A two-pole main breaker has a separate handle for each pole. This part makes them one, and it is what the householder's fingers push.

Datum: the plane of the handles' shoulders, midway between the handles.

- Each handle ends in a peg 4.6 x 6 mm and 5.1 mm high, at ±10 mm, with the 6 mm side along the line between them. The shoulder round it is 5 x 11.8 mm, long the same way.
- A 2 mm rivet, 30 mm under its heads, runs along that line 2.8 mm above the shoulders, through a 2.1 mm hole in each peg.
- The handles swing 36° across that line. Up to 50 N is applied by hand, at any point along the part.
- A clamp-on lockout must find two plain sides to grip.
- It insulates the hand from a live mechanism and must not feed a flame.

Both pegs sit in blind pockets, so a push at one end is carried by the pocket walls, and the rivet keeps the tie from lifting off. The rivet has only 0.1 mm of play, no more than the pegs, so it takes a share of the push too. 50 N at one end puts 50 x 26 / 20 = 65 N on the nearer peg. Were the rivet to carry all of it, it would press on 4.6 mm of the tie's walls beside that peg with 65 / (2 x 4.6) = 7 MPa, which the plastic bears easily. The pockets are 4.9 x 6.4 mm and 5.3 mm deep, which leaves 0.15 to 0.2 mm round each peg at the mouth and, because of the draft, 0.1 to 0.15 mm at its tip. The rim then rests on the handles' shoulders.

The body is a plain bar, 8.2 mm wide, 32 mm long and 7 mm high. Its long sides are flat apart from draft, for the lockout. A third pocket in the middle keeps the long sides and the top near 1.7 mm thick, or 1.3 mm under the marks, so the top sinks less. Over the cross walls and the ends, which are 2.8 mm thick, slight sinks can still show.

It is injection moulded in glass-filled, flame-retardant PBT, which is stiff enough for these thin walls. Two side pins meet in the middle to form the 2.1 mm rivet hole. At each end they also form a seat 3.7 mm across and 1 mm deep, which takes most of the rivet's head. Shallow marks, 0.4 mm deep, are moulded into the top.

The part in build123d (millimetres):

```python
"""Handle tie. Stands on its rim, long along y."""

from build123d import *

SIDES = LEFT, RIGHT = -1, 1
DRAFT = 0.6
POLE = 10
TIE, TIE_SPAN, TIE_PIN, TIE_GRIP, PEG_SECTION = (8.2, 32), (19.8, 26.8), 22.6, 30, (4.6, 6)
CUT = Mode.SUBTRACT


def outline(points):
    """A polygon; a third number rounds that corner."""
    with BuildSketch() as sketch:
        Polygon(*[p[:2] for p in points], align=None)
        for x, y, r in (p for p in points if p[2:] and p[2]):
            fillet(sketch.vertices().sort_by_distance((x, y, 0))[0], r)
    face = sketch.face()
    return face if face.normal_at().Z > 0 else -face


def oblong(x0, x1, y0, y1, r=0):
    return outline([(x0, y0, r), (x1, y0, r), (x1, y1, r), (x0, y1, r)])


def disc(at, d):
    return Pos(*at) * Face(Wire.make_circle(d / 2))


def prism(face, start, end, draft=0, plane=Plane.XY):
    """The face extruded from start to end along the plane's normal; draft narrows it toward the end."""
    solid = Solid.extrude(face, (0, 0, abs(end - start)))
    if draft:
        solid = solid.draft(solid.faces().filter_by(Axis.Z, reverse=True), Plane.XY, draft)
    return plane.location * Pos(0, 0, start) * (solid if end > start else solid.mirror(Plane.XY))


def drafted(face, start, end, plane=Plane.XY):
    return prism(face, start, end, DRAFT, plane)


def along_y(face, y0, y1):
    """A section drawn in x and z, extruded along y."""
    return prism(face, -y1, -y0, plane=Plane.XZ)


def handed(points, side):
    return [(side * x, *rest) for x, *rest in points]


def symmetric(half):
    return outline(half + handed(half, LEFT)[::-1])


def tie_pockets():
    x, y = PEG_SECTION[0] / 2 + 0.15, PEG_SECTION[1] / 2 + 0.2
    return [drafted(oblong(-x, x, at - half, at + half), 0, TIE_SPAN[1] - TIE_SPAN[0] - 1.7) for at, half in ((-POLE, y), (0, 4), (POLE, y))]


def tie_bore(side):
    """Half of the rivet's hole, with the seat of its head"""
    at = (0, TIE_PIN - TIE_SPAN[0])
    return along_y(disc(at, 2.1), 0, side * TIE[1]) + along_y(disc(at, 3.7), side * TIE_GRIP / 2, side * 2 * TIE[1])


high = TIE_SPAN[1] - TIE_SPAN[0]
with BuildPart() as tie:
    add(drafted(oblong(-TIE[0] / 2, TIE[0] / 2, -TIE[1] / 2, TIE[1] / 2, 0.6), 0, high))
    add(tie_pockets(), mode=CUT)
    with BuildSketch(Plane.XY.offset(high)):
        with GridLocations(0, 2 * POLE - 1, 1, 2):
            Rectangle(4.2, 9)
        for s in SIDES:
            add(symmetric([(2, s * 4), (0.8, s * 2.4)]))
    extrude(amount=-0.4, mode=CUT)
    add([tie_bore(s) for s in SIDES], mode=CUT)

result = tie.part
```
